Two levers of a hand punch turn on this pin, and it must hold them together for life without pinching them.

Measured from the outer face of the front plate: front plate 0 to 1.52 mm, hole 5 mm; inner lever 1.72 to 15.22 mm, with a 5 mm hole in each of its 1.52 mm walls; back plate 15.42 to 16.94 mm, hole 4 mm. A return coil sits around the pin inside the inner lever, and its bore shrinks to 5.9 mm when wound.

A hard squeeze puts 935 N across the pin, shared by the two plates. The levers swing 23.5° a stroke. The front end is in plain view and gets handled. We need 100,000 a year, and the pin goes in from the front when everything else in the joint is in place.

The joint must stay free however hard the pin is set, so the shank has a shoulder. It is 4.8 mm in diameter for 15.42 mm, from under the head to the inside of the back plate, then 4 mm through that plate. Upsetting the tail clamps only the back plate against the shoulder, and the 0.2 mm gaps beside the inner lever survive.

Half of 935 N on the 4 mm neck is 468 / 12.6 = 37 MPa in shear. Soft cold-heading steel C10C carries that easily, and its tail spreads without cracking. Heading from wire also suits a plain round part in this number.

The shank has 0.2 mm of play in the 5 mm holes and 1.1 mm in the wound coil. The head is a smooth dome, 9.5 mm across and 2.6 mm high, and the tail is upset to 6.5 mm. Nickel plating protects it.

CAD program (CadQuery, mm):

```python
"""Pivot rivet."""

import math

import cadquery as cq

SHEET, PLAY, PIVOT_HOLE, PIVOT_TAIL_HOLE = 1.52, 0.2, 5, 4
ANVIL_LEVER_W = 13.5
JOINT_W = ANVIL_LEVER_W + 2 * (PLAY + SHEET)
PIVOT_HEAD = (9.5, 2.6)
HEAD_LAND = 0.3
PIVOT_TAIL = (6.5, 1.6)
PIVOT_STEPS = [(PIVOT_HOLE - PLAY, JOINT_W - SHEET), (PIVOT_TAIL_HOLE, SHEET)]
head = PIVOT_HEAD
steps = PIVOT_STEPS
tail = PIVOT_TAIL


def cap_middle(size, height):
    """Middle of a spherical cap's arc: distance from the axis, depth below the crown."""
    angle = math.atan2(height, size / 2)
    radius = ((size / 2) ** 2 + height**2) / (2 * height)
    return radius * math.sin(angle), radius * (1 - math.cos(angle))


dome_x, dome_drop = cap_middle(head[0], head[1] - HEAD_LAND)
upset_x, upset_drop = cap_middle(*tail)

profile = (
    cq.Workplane("XZ")
    .moveTo(0, head[1])
    .threePointArc((dome_x, head[1] - dome_drop), (head[0] / 2, HEAD_LAND))
    .lineTo(head[0] / 2, 0)
)
z = 0
for size, length in steps:
    profile = profile.lineTo(size / 2, z).lineTo(size / 2, z - length)
    z -= length

result = (
    profile.lineTo(tail[0] / 2, z)
    .threePointArc((upset_x, z - tail[1] + upset_drop), (0, z - tail[1]))
    .close()
    .revolve(360, (0, 0, 0), (0, 1, 0))
)
```
